Each end of a cat toy's axle needs a cap that keeps the wheel on and serves as the pivot for one arm of a yoke; that is 200,000 a year. Measured from the toy's middle, the axle's knurled tip is 2.3 mm across and ends at 25.8 mm, and the cap seats at 22.95 mm on a bush of 5.5 mm diameter whose end has a recess, 4.5 mm across and 0.6 mm deep. Round the cap lie a hub's pocket of 7.8 mm, from 22.9 to 25.4 mm, and the arm's 7.9 mm hole from 26 mm on, which opens at 27.3 mm into a 12.9 mm recess. The cap turns with the axle at 250 rpm while the arm stands still and may pull on it with 10 N, and a repairer must be able to lever it off.

It rubs on the arm all the time, so I mould it in acetal, which runs dry against other plastics. The grip comes from the bore: 2.22 mm on a 2.3 mm knurl, pressed on until the foot meets the bush. No screw or clip is needed, and a blade can pull it off again.

One 7.7 mm neck serves both neighbours, with 0.1 mm of play in the hub's pocket and 0.2 mm in the arm's hole. The arm's 10 N bears on about 1 mm of length: 10 / 7.7 = 1.3 MPa.

The 12.6 mm head starts at 27.5 mm, 0.2 mm off the recess's floor, so it keeps the arm on without clamping it. It is 1.3 mm thick. The bore ends 0.4 mm past the axle's tip, so the foot always seats first. The mould's gate is on the foot, where the bush's recess clears its stub.

The model, in CadQuery:

```python
"""Pivot cap. Pressed on the axle's knurled tip until it seats on the bush. It shuts a wheel in, and its neck carries the hub's outer end and an arm of the yoke.
A blade under the yoke's disc levers it off; wheel and bush then slide off by hand."""

from math import radians, tan
import cadquery as cq

DRAFT = 0.6
POCKET_W = 22.9
CAP_FOOT_W = POCKET_W + 0.05
AXLE_END_D = 2.3
AXLE_W = 25.8
KNURL_GRIP = 0.08
CAP_D = 12.6
CAP_HEAD_W = 27.5
CAP_TOP_W = 28.8
CAP_NECK_D, TIP_CLEAR = 7.7, 0.4  # its bore ends this far past the axle's tip


def lean(height):
    return height * tan(radians(DRAFT))


def turned(*points):
    """A solid of revolution about Z through (r, z)."""
    return cq.Workplane("XZ").polyline(points).close().revolve(360, (0, 0, 0), (0, 1, 0))


def peg(d, root, tip):
    """A round boss or core pin, d across at its tip and drafted toward its root."""
    return turned((0, root), (d / 2 + lean(abs(tip - root)), root), (d / 2, tip), (0, tip))


def bore(d, z0, z1, lead=0.2):
    """A bore with a lead-in at z0."""
    way = 1 if z1 > z0 else -1
    return turned((0, z0), (d / 2 + lead, z0), (d / 2, z0 + way * lead), (d / 2, z1), (0, z1))


neck, head, foot = CAP_NECK_D / 2, CAP_D / 2, CAP_FOOT_W
cap = (
    turned((0, foot), (neck - 0.3, foot), (neck, foot + 0.3), (neck, CAP_HEAD_W - 0.08), (head, CAP_HEAD_W), (head, CAP_TOP_W - 0.15), (0, CAP_TOP_W))
    .cut(bore(AXLE_END_D - KNURL_GRIP, foot, AXLE_W + TIP_CLEAR, 0.3))
    .cut(peg(1.5, AXLE_W, CAP_HEAD_W))
)

result = cap
```
